Each jaw of a robot's claw rides on a lever that a pair of links swings open and shut. Take the lever's fixed pivot as datum, with the claw shut.
- Fixed pivot: 8 mm pin.
- Jaw: 8 mm pin, 24 mm toward the claw's middle and 86.7 mm ahead.
- Links: 6 mm pin, 28 mm toward the middle and 11 mm behind. One 3 mm link runs on either face of the lever.
- The lever turns between two cheeks 15.5 mm apart, 75° outward to fully open.
- The links push with 0.8 kN together, and the jaw presses with up to 300 N.
- The pins run dry, in dust and rain.
- Right and left should be the same part, 50 a year in all.

Three pins in one plane make this a flat bell crank, so it can be cut from plate, and a flat part turns over to serve the other side. I draw the outline taut round the pins: 11 mm radius at the pivot, 8 at the jaw, 7.5 at the links. That leaves at least 4 mm of metal round every hole.

Strength is no issue. The links' 0.8 kN on at most 30 mm is 24 N m, which gives 21 MPa across the pivot's hole, so 6061 is ample. Side play and wear matter more. The lever is laser-cut from 16 mm plate and faced on both sides to 15, so its 0.5 mm of play between the cheeks doesn't depend on the stock. The full width also gives the pins long, lightly loaded bores. They are reamed, and their wear when run dry is to be tested.

The model, in build123d:

```python
"""Jaw lever."""

import math
from build123d import *

JAW_T = 15
JAW_PIVOT = (44, 242)
JAW_L = 90
JAW_CRANK = (-28, -11)
JAW_PLATE = (40, 60, 6)
JAW_BOSS = 9
PAD_T = 5
JAW_X = PAD_T + JAW_PLATE[2] + JAW_BOSS
JAW_TIP = (JAW_X - JAW_PIVOT[0], math.sqrt(JAW_L ** 2 - (JAW_X - JAW_PIVOT[0]) ** 2))
LINK_PIN_D = 6
JAW_PIN_D = 8


def wrapped(circles):
    """The outline drawn taut round circles (x, y, radius), anticlockwise; radius 0 is a corner."""
    normals = []
    for (x0, y0, r0), (x1, y1, r1) in zip(circles, circles[1:] + circles[:1]):
        normals.append(math.atan2(y1 - y0, x1 - x0) - math.acos((r0 - r1) / math.hypot(x1 - x0, y1 - y0)))

    def on(circle, angle):
        return circle[0] + circle[2] * math.cos(angle), circle[1] + circle[2] * math.sin(angle)

    with BuildSketch(mode=Mode.PRIVATE) as sketch:
        with BuildLine():
            for k, circle in enumerate(circles):
                start, end = normals[k - 1], normals[k]
                if circle[2]:
                    ThreePointArc(on(circle, start), on(circle, start + (end - start) % math.tau / 2), on(circle, end))
                Line(on(circle, end), on(circles[(k + 1) % len(circles)], end))
        make_face()
    return sketch.sketch


def holes(d, points):
    with BuildSketch(mode=Mode.PRIVATE) as sketch:
        with Locations(*points):
            Circle(d / 2)
    return sketch.sketch


with BuildPart() as lever:
    with BuildSketch():
        add(wrapped([(0, 0, 11), (*JAW_CRANK, 7.5)]))
        add(wrapped([(0, 0, 11), (*JAW_TIP, JAW_BOSS - 1)]))
        add(holes(JAW_PIN_D, [(0, 0), JAW_TIP]), mode=Mode.SUBTRACT)
        add(holes(LINK_PIN_D, [JAW_CRANK]), mode=Mode.SUBTRACT)
    extrude(amount=JAW_T)

result = lever.part
```
